This frame closes one end of the flooded battery bay in an underwater vehicle, and we need 24 a year. Measure from the hull's axis, x across and z up, on the face where the next section joins. Two side rails end behind the frame and take M8 screws at x ±142, z ±40; nothing may stand out of the joint face there. The next section has M8 threads at x ±130, z ±62, reached only from inside the bay, and is located by two pins with 8 mm shanks pressed in at x ±100, z 12. Two cables with 21 mm plugs pass at x ±24, z 12. A battery deck with a 90 mm wide tongue rests with its underside at z -107, and bilge water must run past below it. The skin's inner radius is 156 mm. The joint carries 1.9 kN m of bending in sea water.

The frame has to join rails to the next section and stay open for cables and water. I mill it from 6061-T6 plate on both sides and anodise it: a disc of 155.8 mm radius, 20 mm thick.

The rail screws' heads sink 8.5 mm into the joint face. At 1.9 kN m each loaded screw pulls 1.9 / (2 × 0.08) = 12 kN, against 22 kN at yield for M8. The counterbores come within 1.3 mm of the rim, which is the price of rails so far out. The section bolts pass through plain 9 mm holes from the bay side.

A cross bar 52 mm high holds both pin seats and a 130 × 28 mm cable slot, with 12 mm of metal above and below it. Under the windows a flat sill at z -107 carries the deck, and a 100 × 24 mm slot in the sill lets the bilge drain. A 60 mm spoke joins bar and crown. Window corners have 11 mm radii for the cutter.

The model, in FreeCAD:

```python
"""Bay bulkhead. Here y is the height from the hull's axis (the brief's z); z = 0 is the joint face, and z runs into the bay."""

import FreeCAD as App
import Part
from FreeCAD import Vector

HULL_R = 162
SKIN = 6
FRAME_R = HULL_R - SKIN - 0.2
CLEAR = {3: 3.4, 4: 4.5, 5: 5.5, 6: 6.6, 8: 9}
HEAD = {3: 5.5, 4: 7, 5: 8.5, 6: 10, 8: 13}
RING_T, WINDOW_R, WINDOW_W, WINDOW_CORNER, SPOKE_W, BAR_Z = 20, 132, 224, 11, 60, (-14, 38)
PORTS_Z = 12
CABLE_SLOT = (130, 28)
LIMBER = (100, 24)
LIMBER_Z = -128
RAIL_ENDS = [(x, z) for x in (142, -142) for z in (40, -40)]
JOINT_BOLTS = [(x, z) for z in (62, -62) for x in (130, -130)]  # beside the rails' flanges, where the open bay gives room for a driver
JOINT_PINS = [(x, PORTS_Z) for x in (100, -100)]
DECK_Z = -101
DECK_T = 6
GUIDE_SEAT = 8


def hole(shape, places, d, depth):
    for x, y in places:
        shape = shape.cut(Part.makeCylinder(d / 2, depth, Vector(x, y, 0)))
    return shape


def counterbored(shape, places, d, depth):
    shape = hole(shape, places, CLEAR[d], depth)
    return hole(shape, places, HEAD[d] + 1, d + 0.5)


def span(x0, x1, y0, y1):
    return Part.makeBox(x1 - x0, y1 - y0, RING_T, Vector(x0, y0, 0))


def slot(length, width, y):
    r = width / 2
    c = length / 2 - r
    outline = Part.Wire([
        Part.LineSegment(Vector(-c, y - r, 0), Vector(c, y - r, 0)).toShape(),
        Part.Arc(Vector(c, y - r, 0), Vector(c + r, y, 0), Vector(c, y + r, 0)).toShape(),
        Part.LineSegment(Vector(c, y + r, 0), Vector(-c, y + r, 0)).toShape(),
        Part.Arc(Vector(-c, y + r, 0), Vector(-c - r, y, 0), Vector(-c, y - r, 0)).toShape(),
    ])
    return Part.Face(outline).extrude(Vector(0, 0, RING_T))


def ring_windows(bar=BAR_Z, limber=False):
    """Two windows beside the spoke, one over the sill, the cable slot in the cross bar, and a limber hole in the sill."""
    openings = Part.makeCylinder(WINDOW_R, RING_T)
    openings = openings.common(span(-WINDOW_W / 2, WINDOW_W / 2, -HULL_R, HULL_R))
    openings = openings.cut(span(-HULL_R, HULL_R, *bar))
    openings = openings.cut(span(-SPOKE_W / 2, SPOKE_W / 2, 0, HULL_R))
    openings = openings.cut(span(-HULL_R, HULL_R, -HULL_R, DECK_Z - DECK_T))
    windows = []
    for window in openings.Solids:
        corners = [e for e in window.Edges if e.BoundBox.ZLength > RING_T / 2]
        windows.append(window.makeFillet(WINDOW_CORNER, corners))
    windows.append(slot(*CABLE_SLOT, PORTS_Z))
    if limber:
        windows.append(slot(*LIMBER, LIMBER_Z))
    return windows


ring = Part.makeCylinder(FRAME_R, RING_T)
for window in ring_windows(limber=True):
    ring = ring.cut(window)
ring = counterbored(ring, RAIL_ENDS, 8, RING_T)
ring = hole(ring, JOINT_BOLTS, CLEAR[8], RING_T)
ring = hole(ring, JOINT_PINS, GUIDE_SEAT, RING_T)

result = ring
Part.show(result)
```
